Two of these plates, with inner faces 12 mm apart, make up the forearm of a desktop robot. Measured along the arm from the elbow pivot, the wrist pivot is at 148 mm and a drive lever's pin at -52 mm, all on one line; each pivot is a 5.94 mm bush that this plate must grip. The bushes' 0.6 mm flanges separate it from outer links that start 5.1 mm from its inner face. M4 screws clamp the pair between the pivots. A jammed motor can push the lever pin with 140 N, 3.1 mm off the middle between the plates and at 51° to their line, and a knock of 10 N can strike sideways 26.5 mm beyond the wrist; the pair shares both. 200 plates are needed a year, for indoor use.

I print the plate flat in PLA, so the layers lie in the plane of the drive load. It is 4.4 mm thick, which leaves 0.1 mm of running play beside the bush flange.

The sideways knock is the harder case. Half of it, 5 N on 174.5 mm, bends the plate at the elbow, where about 19.4 mm of width remains beside the bush: 14 MPa. The outline is therefore deepest there, about 25 mm with the elbow's boss, and narrows to 14.8 mm at the wrist. On the lever, the plate nearer the push takes 96 N, 75 N of it crosswise, which gives about 13 MPa.

Three seats are reamed to 5.9 mm for a press fit, with lead-ins on both faces, so one plate serves on either side. Two 4.3 mm holes, at 31.5 and 125.5 mm, take spacer screws that tie the pair together near elbow and wrist. The elbow's boss runs into the edge with 40 mm fillets.

The part in CadQuery (millimetres):

```python
"""Forearm cheek."""

from math import cos, dist, radians, sin
import cadquery as cq

FORE_L = 148
CRANK_L = 52
T = 4.4  # every flat link
BUSH_SEAT_D = 5.9
M4_HOLE = 4.3
LEAD_IN = 0.4
LEVER_R, WRIST_R, ELBOW_BOSS_R, ELBOW_BLEND = 6.4, 7.4, 8.5, 40
FORE_TOP = [(-1, -16.8), (20, -17.1), (55, -15.9), (100, -12.5), (FORE_L, -WRIST_R)]
FORE_UNDER = [(-CRANK_L, LEVER_R), (-27, 3), (0, 5), (50, 5.3), (105, 6), (FORE_L, WRIST_R)]
FORE_SCREWS = [(31.5, -7.5), (125.5, -2.6)]


def along(origin, angle, u, v=0):
    """The point u along and v to the left of a line from origin."""
    a = radians(angle)
    return (origin[0] + u * cos(a) - v * sin(a), origin[1] + u * sin(a) + v * cos(a))


O = (0, 0)


def bore(d, length):
    """A through hole from z = 0 upward, with a lead-in at each mouth."""
    r = d / 2
    return (
        cq.Workplane("XZ")
        .polyline([(0, 0), (r + LEAD_IN, 0), (r, LEAD_IN), (r, length - LEAD_IN), (r + LEAD_IN, length), (0, length)])
        .close()
        .revolve(360, (0, 0), (0, 1))
    )


def arc(*points):
    """The arc through three points."""
    return cq.Edge.makeThreePointArc(*[cq.Vector(p) for p in points])


def elbow_blend(curve, inner, outer):
    """The blend from the curve to the elbow boss, and its parameter on the curve."""
    for _ in range(60):
        u = (inner + outer) / 2
        foot = curve.positionAt(u, mode="parameter")
        tangent = curve.tangentAt(u, mode="parameter")
        centre = foot + cq.Vector(-tangent.y, tangent.x, 0) * ELBOW_BLEND
        if centre.Length < ELBOW_BOSS_R + ELBOW_BLEND:
            inner = u
        else:
            outer = u
    on_boss = centre.normalized() * ELBOW_BOSS_R
    middle = centre + (foot + on_boss - centre * 2).normalized() * ELBOW_BLEND
    return u, arc(foot, middle, on_boss)


# the under edge, with its parameter running along the chords
chords = [0.0]
for p, q in zip(FORE_UNDER, FORE_UNDER[1:]):
    chords.append(chords[-1] + dist(p, q))
under = cq.Edge.makeSpline([cq.Vector(*p) for p in FORE_UNDER], parameters=chords)

# between the upper arm's cheeks
crank_u, crank_blend = elbow_blend(under, chords[2], chords[0])
fore_u, fore_blend = elbow_blend(under, chords[2], chords[-1])

lever_end = along((-CRANK_L, 0), -102, LEVER_R)

outline = cq.Wire.assembleEdges(
    [
        cq.Edge.makeSpline([cq.Vector(*p) for p in FORE_TOP]),
        arc(FORE_TOP[-1], (FORE_L + WRIST_R, 0), FORE_UNDER[-1]),
        under.trim(fore_u, chords[-1]),
        fore_blend,
        arc(fore_blend.endPoint(), (0, ELBOW_BOSS_R), crank_blend.endPoint()),
        crank_blend,
        under.trim(chords[0], crank_u),
        arc(FORE_UNDER[0], (-CRANK_L - LEVER_R, 0), lever_end),
        cq.Edge.makeLine(cq.Vector(*lever_end), cq.Vector(*FORE_TOP[0])),
    ]
)

cheek = (
    cq.Workplane("XY")
    .newObject([outline])
    .toPending()
    .extrude(T)
    .pushPoints(FORE_SCREWS)
    .circle(M4_HOLE / 2)
    .cutBlind(T)
)
for x, y in (O, (-CRANK_L, 0), (FORE_L, 0)):
    cheek = cheek.cut(bore(BUSH_SEAT_D, T).translate((x, y, 0)))

result = cheek
```
